A solar panel on a beach tower hangs on two masts of 42.4 × 4 mm tube that bend over into arms, and this part stiffens the left mast and arm against nodding in the wind. Measured from the mast's axis at the sand (x inboard, y seaward, z up), it starts on a lug plate whose face is at x = 44, from y = 11 to 182 and z = 30 to 130, with M8 bolt heads at y = 35 and 120 that a key must reach. It ends under the arm's axis at y = 642, z = 2,029, where the arm rises 1.5 degrees. Two stand-offs from the mast meet it at y = 95, z = 950 and 1,560, and a shower pipe's tab meets it at y = 470, z = 1,957. The arm sees up to 550 N, centred 1,015 mm out, which the mast can carry alone. The site has salt air; 40 are needed a year.

The mast already has the strength, so this part only has to add stiffness. A 20 × 1.5 mm tube in 304 does that as a second chord. At 95 mm from the mast, fully tied, it would make the pair about eight times as stiff as the mast alone. Two stand-offs give only part of that.

One bent tube avoids joints along the way. It starts at z = 55 and runs up the lug at y = 160, seaward of both bolt heads, with 75 mm to weld. Two bends of 90 mm radius bring it into line with the mast. A wide bend of 330 mm then turns it out under the arm, where it runs level at z = 1,957 and gives the pipe's tab a straight seat. A last bend of 40 mm sends it up at about 45 degrees. Its head is coped to 42.5 mm, so it fits round the arm for welding.

The model, in CadQuery:

```python
"""Left brace."""

from math import acos, cos, radians, sin, tan
import cadquery as cq

POST_X = 240
POST_NOTCH = 42.5
MAST_Y = 420
ARM_Z = 2012
ARM_TILT = 1.5
ARM_WAY = cq.Vector(0, cos(radians(ARM_TILT)), sin(radians(ARM_TILT)))  # the arms, and all that they carry, rise toward the sea
THIN_D = 20
THIN_WALL = 1.5
BRACE_Y, BRACE_Z, BRACE_BEND, BRACE_HOOK_Y, BRACE_HEAD_Y, HOOK_BEND = 515, 1957, 330, 990, 1062, 40
BRACE_KNEE_Z, BRACE_ANKLE_Z, BRACE_FOOT_Y, BRACE_END_Z = 720, 190, 580, 55
RAIL_X = 190
PLATE = 4  # the lug plate's thickness
SHIM_T = 2
LUG_X = RAIL_X + SHIM_T
WIDE_BEND = 90


def bends(points, radii):
    """For each corner of a line: where its arc starts, its middle, and where it ends."""
    out = []
    for a, b, c, r in zip(points, points[1:], points[2:], radii):
        u, v = (b - a).normalized(), (c - b).normalized()
        half = acos(u.dot(v)) / 2
        out.append((b - u * (r * tan(half)), b + (v - u).normalized() * (r * (1 / cos(half) - 1)), b + v * (r * tan(half))))
    return out


def bent_tube(points, radii, d, wall):
    """Sweeps a tube along straights and bends, starting upward."""
    points = [cq.Vector(p) for p in points]
    at, edges = points[0], []
    for start, middle, end in bends(points, radii):
        edges += [cq.Edge.makeLine(at, start), cq.Edge.makeThreePointArc(start, middle, end)]
        at = end
    path = cq.Wire.assembleEdges(edges + [cq.Edge.makeLine(at, points[-1])])
    return (
        cq.Workplane("XY", origin=points[0].toTuple())
        .circle(d / 2)
        .circle(d / 2 - wall)
        .sweep(path, transition="transformed")
    )


def notch(at, way, d):
    """The cutter that copes a tube's end to the tube of diameter d that runs through at."""
    return cq.Workplane(cq.Plane(origin=at - way * (d * 1.5), normal=way)).circle(d / 2).extrude(d * 3)


BRACE_RADII = [WIDE_BEND, WIDE_BEND, BRACE_BEND, HOOK_BEND]
BRACE_HEAD = cq.Vector(0, 0, ARM_Z) + ARM_WAY * (BRACE_HEAD_Y - MAST_Y)  # on the arm's axis
BRACE_FOOT_X = LUG_X + PLATE + THIN_D / 2


def brace_line(side):
    """Measured from the foot of its mast."""
    x, y, top = side * (BRACE_FOOT_X - POST_X), BRACE_FOOT_Y - MAST_Y, BRACE_Y - MAST_Y
    hook = cq.Vector(0, BRACE_HOOK_Y - MAST_Y, BRACE_Z)
    return [(x, y, BRACE_END_Z), (x, y, BRACE_ANKLE_Z), (0, top, BRACE_KNEE_Z), (0, top, BRACE_Z), hook, BRACE_HEAD + (hook - BRACE_HEAD).normalized() * 20]


side = -1

tube = bent_tube(brace_line(side), BRACE_RADII, THIN_D, THIN_WALL)

result = tube.cut(notch(BRACE_HEAD, ARM_WAY, POST_NOTCH))
```
